Please design the upper right fin of a ring-wing drone that weighs 2.3 kg. It steadies the aircraft in cruise and meets the ground, after the ring's rim, if the drone tips right over: allow half the weight, 12 N, across its tip.

Datum is the ground under the ring's centre, with x right as seen from ahead, y aft, z up, in mm. The fin continues a plane canted 30° outward through x 258, z 58. It is bonded to a fairing whose upper face slopes from y 158, z 234 down to y 258, z 181. The fairing's section there is an aerofoil about 14 thick, measured square to that plane (nearly 17 measured level), with its nose forward. Two 6 × 40 aluminium tubes with 0.5 walls cross the joint, half in each piece, at (351, 192, 216) and (342, 222, 200), along (0.58, 0.45, 1).

Stay below z 400 and within x 475. Sun heats it to 65 °C. We build 40 a year.

Tipping over sets the strength. The middle of the swept tip is about 153 mm from the joint, so 12 N gives 1.84 N m. The two tubes share that at about 84 MPa, and the hollow root sees about 2.1 MPa, so the skin can be as thin as it prints well.

I print it in PA12 and paint it, with sides of about 1 mm. The section starts as the fairing's aerofoil, about 17 mm thick measured level, and thins to 8 mm near the tip, with the leading edge swept back. The tip ends at z 326 and x 417, inside both limits. With a root only 14 mm thick, the fairing would stand proud by up to 3 mm on the inner side. A loft through the eight given sections alone would bow between them, and end the trailing edge 10 mm short of the fairing's, so I draw it through twenty at even steps. A step of about 1 mm remains at the nose, on the outer side, and is filled before painting.

Each tube sits in a printed sleeve with 0.2 mm for glue, on a web that reaches both skins, so the load does not hang on one wall. A 1 mm rib closes the root and gives the glue a face. The powder leaves through a 6 mm hole between the tubes.

The part in build123d (millimetres):

```python
"""Fin right."""

import math
from functools import cache
from build123d import *

WALL = 0.8  # of sleeves and webs; the skin's sides come out at about 1
RIB = 1.0  # ribs and frames
SEAT_GAP = 0.2  # glue line round tubes and tenons in printed sockets
VENT_D = 6  # lets the powder out of hollows
JOINER_D = 6
JOINER_L = 40
FIN_FOOT, FIN_CANT = (258, 58), 30  # x, z of a point in the fin's plane, and its lean outward
FIN_BLUNT = 0.35  # an aerofoil, thickest at a third of the chord
FIN_ROWS = [(170, 116, 255, 23, 3), (205, 139, 265, 17.7, 2.2), (235, 160, 278, 17, 3), (265, 184, 290, 15, 3.5),  # the first three follow the fairing's aerofoil at the slanted joint
            (295, 209, 302, 12.3, 4), (314, 226, 309, 10, 4), (322, 237, 310, 8, 4), (326, 250, 305, 5, 3)]
ROOT_TOP = ((158, 234), (258, 181))  # y, z of the slanted joint between fairing and fin
FIN_JOINERS = (192, 222)
FIN_JOINER_SWEEP = 0.45


def sin(a):
    return math.sin(math.radians(a))


def cos(a):
    return math.cos(math.radians(a))


def tan(a):
    return math.tan(math.radians(a))


def oval(centre, along, across, blunt=0.0, floor=0.0):
    """A smooth closed outline with the half axes along and across. blunt makes an aerofoil of it, with its nose toward along; floor draws the lower half straight down.
    Its quarters meet at slightly unlike speeds, so that a loft joins quarter to quarter."""
    point = lambda a: centre + along * cos(a) + across * sin(a) * (1 + blunt * cos(a))
    way = lambda a: (point(a + 0.01) - point(a - 0.01)) * (22.5 / 0.02)
    edges = [Edge.make_spline([point(a + 22.5 * k) for k in range(5)], [way(a), way(a + 90) * 1.001], parameters=list(range(5)), scale=False) for a in (0, 90, 180, 270)]
    if floor:
        drop = Vector(0, 0, -floor)
        edges[2:] = Wire.make_polygon([point(180), point(180) + drop, point(0) + drop, point(0)], close=False).edges()
    return Wire(edges)


def fin_x(z):
    return FIN_FOOT[0] + (z - FIN_FOOT[1]) * tan(FIN_CANT)


def dense(rows, count=20):
    """Rows at even steps, on curves that pass through the given ones and never overshoot them."""
    steps = [math.dist(a, b) for a, b in zip(rows, rows[1:])]
    rates = [[(v - u) / h for u, v in zip(a, b)] for a, b, h in zip(rows, rows[1:], steps)]
    slopes = [rates[0], *([2 * p * q / (p + q) if p * q > 0 else 0 for p, q in zip(a, b)] for a, b in zip(rates, rates[1:])), rates[-1]]
    blend = lambda t, h, a, b, p, q: (1 + 2 * t) * (1 - t) ** 2 * a + t * (1 - t) ** 2 * h * p + t * t * (3 - 2 * t) * b + t * t * (t - 1) * h * q
    out = []
    for i in range(count):
        run, k = i * sum(steps) / (count - 1), 0
        while k < len(steps) - 1 and run > steps[k]:
            run, k = run - steps[k], k + 1
        out.append(tuple(blend(run / steps[k], steps[k], *ends) for ends in zip(rows[k], rows[k + 1], slopes[k], slopes[k + 1])))
    return out


def fin_skin(rows, wall=0.0):
    """The fin through level sections, or the room inside a wall."""
    sections = []
    for z, lead, trail, thick, toe in dense(rows):
        front, rear = Vector(fin_x(z), lead + 4.5 * wall, z), Vector(fin_x(z) + toe, trail - 4.5 * wall, z)
        half = thick / 2.1 - 1.2 * wall / cos(FIN_CANT)
        sections.append(oval((front + rear) / 2, (front - rear) / 2, Vector(half, 0, 0), blunt=FIN_BLUNT * thick / 2.1 / half))
    return Solid.make_loft(sections)


def joiner_bosses(planes):
    """Sleeves round joiner tubes, each on a web along its plane's y."""
    with BuildPart() as bosses:
        with Locations(*planes):
            Cylinder(JOINER_D / 2 + SEAT_GAP + WALL, JOINER_L + 2 * (RIB + SEAT_GAP))
            Box(WALL, 5 * JOINER_D, JOINER_L)
    return bosses.part


def fin_joint():
    """Between fairing and fin; z points into the fin."""
    (y0, z0), (y1, z1) = ROOT_TOP
    return Plane((0, y0, z0), x_dir=(1, 0, 0), z_dir=(0, z0 - z1, y1 - y0))


def fin_plane(y, z, sweep=0.0, out=0.0):
    """Across the fin at a point in its plane: z along its span, y through its thickness."""
    span, through = Vector(tan(FIN_CANT), sweep, 1), Vector(cos(FIN_CANT), 0, -sin(FIN_CANT))
    return Plane((fin_x(z) + out, y, z), x_dir=through.cross(span), z_dir=span)


def on_fin_joint(y):
    (y0, z0), (y1, z1) = ROOT_TOP
    return fin_plane(y, z0 + (z1 - z0) * (y - y0) / (y1 - y0), FIN_JOINER_SWEEP, out=2)


def fin_joiners():
    return [on_fin_joint(y) for y in FIN_JOINERS]


def fin_holes(joiners):
    """Seats of a joint's two tubes, and the vent between them."""
    with BuildPart() as holes:
        with Locations(*joiners):
            Cylinder(JOINER_D / 2 + SEAT_GAP, JOINER_L + 2 * SEAT_GAP)
        with Locations(Plane((joiners[0].origin + joiners[1].origin) / 2, z_dir=joiners[0].z_dir)):
            Cylinder(VENT_D / 2, 2 * VENT_D)
    return holes.part


@cache
def make_fin_right():
    with BuildPart() as room:
        add(fin_skin(FIN_ROWS, WALL))
        split(bisect_by=Plane.XY.offset(FIN_ROWS[-2][0] - RIB), keep=Keep.BOTTOM)
        split(bisect_by=fin_joint().offset(RIB))
        add(joiner_bosses(fin_joiners()), mode=Mode.SUBTRACT)
    with BuildPart() as fin:
        add(fin_skin(FIN_ROWS))
        split(bisect_by=fin_joint())
        add(room.part, mode=Mode.SUBTRACT)
        add(fin_holes(fin_joiners()), mode=Mode.SUBTRACT)
    return fin.part


result = make_fin_right()
```
